Design the hub that joins two folding blades to a drone motor turning at up to 3,900 rpm; each blade pulls outward with about 1.5 kN, and the pair lifts 92 N. From the motor's face at z = 0 rises a centring head 14.95 mm in diameter and 2 mm high, and four M3 holes are tapped into the face on a 20 mm circle, while the blades pivot on 6 mm shoulder bolts 24 mm either side of the axis, fold by 90° both ways and must stop there. Each blade root is 7 mm thick and 27 mm wide, runs between two 0.5 mm washers of 24 mm diameter with 0.2 mm of play, is lifted by a 12 mm wave spring that works at 2 mm height, and is covered by a flat plate that takes the bolt's other end; yearly need is 600.

Each bolt is held at both ends, by the hub's ear below and the cover plate above. The ear is 5.8 mm thick, and a spring seat 12.6 mm wide and 1.8 mm deep leaves 4 mm under it. The plate above is 4 mm thick too. The root's middle lies 8 mm above the middle of the ear's 4 mm and 6 mm below the plate's, so of the 1.5 kN the plate takes 0.86 kN and the ear 0.64 kN. On 6 x 4 mm each, that is 36 and 27 MPa, which 6061-T6 carries easily.

Between the ears stands a block 14 mm high. It sets the gap for root, washers and play at 8.2 mm, so tightening the plate can't pinch the blades. Its sides are 13.9 mm from the pivots. A folded root, 13.5 mm from its centre to its edge, just clears them at 90° and stops soon after.

The hub is milled from above in one set-up, which keeps both pivots true to the screw holes. From below comes a 15 mm pilot, 2.3 mm deep, that centres it on the motor's head.

CAD program (FreeCAD, mm):

```python
"""Propeller hub."""

import math
import FreeCAD as App
import Part
from FreeCAD import Vector

CLEAR = {3: 3.4, 4: 4.5, 5: 5.5, 12: 12.3}
Z = Vector(0, 0, 1)


def polar(r, angle):
    return r * math.cos(math.radians(angle)), r * math.sin(math.radians(angle))


def ring_of(r, count, first=0):
    return [polar(r, first + 360 * k / count) for k in range(count)]


SHAFT_HEAD_H = 2
HUB_SCREWS = ring_of(10, 4, 45)  # propeller face: four M3 on a 20 mm circle
PIVOT_X = 24
PIVOT_D = 6
HUB_T, HUB_EAR_R, HUB_BLOCK_W, HUB_BLOCK_L, HUB_PILOT_D = 5.8, 14.5, 20.2, 29, 15
WASHER_T = 0.5
CUFF_T = 7
CUFF_PLAY, WAVE_SEAT_D, WAVE_SEAT_H = 0.2, 12.6, 1.8  # a wave spring takes up the play and lifts the blade against the plate
HUB_H = HUB_T + CUFF_PLAY + 2 * WASHER_T + CUFF_T
PIVOT_SPOTS, PIVOT_HOLE_D = [(PIVOT_X, 0), (-PIVOT_X, 0)], PIVOT_D + 0.1


def through_hole(spot, d, top):
    return Part.makeCylinder(d / 2, top + 0.4, Vector(*spot, -0.2), Z)


def slot(length, r):
    """Face of a slot along x, with the given length between its end centres."""
    x = length / 2
    return Part.Face(Part.Wire([
        Part.LineSegment(Vector(-x, -r, 0), Vector(x, -r, 0)).toShape(),
        Part.Arc(Vector(x, -r, 0), Vector(x + r, 0, 0), Vector(x, r, 0)).toShape(),
        Part.LineSegment(Vector(x, r, 0), Vector(-x, r, 0)).toShape(),
        Part.Arc(Vector(-x, r, 0), Vector(-x - r, 0, 0), Vector(-x, -r, 0)).toShape(),
    ]))


hub = slot(2 * PIVOT_X, HUB_EAR_R).extrude(Z * HUB_T)
block = Part.makeBox(HUB_BLOCK_W, HUB_BLOCK_L, HUB_H, Vector(-HUB_BLOCK_W / 2, -HUB_BLOCK_L / 2, 0))
hub = hub.fuse(block).removeSplitter()

hub = hub.cut(Part.makeCylinder(HUB_PILOT_D / 2, SHAFT_HEAD_H + 0.3))
hub = hub.cut(Part.makeCone(HUB_PILOT_D / 2 + 0.3, HUB_PILOT_D / 2, 0.3))
for spot in PIVOT_SPOTS:
    hub = hub.cut(Part.makeCylinder(WAVE_SEAT_D / 2, WAVE_SEAT_H + 0.2, Vector(*spot, HUB_T - WAVE_SEAT_H)))
    hub = hub.cut(through_hole(spot, PIVOT_HOLE_D, HUB_T))
for spot in HUB_SCREWS:
    hub = hub.cut(through_hole(spot, CLEAR[3], HUB_H))

result = hub.removeSplitter()
Part.show(result)
```
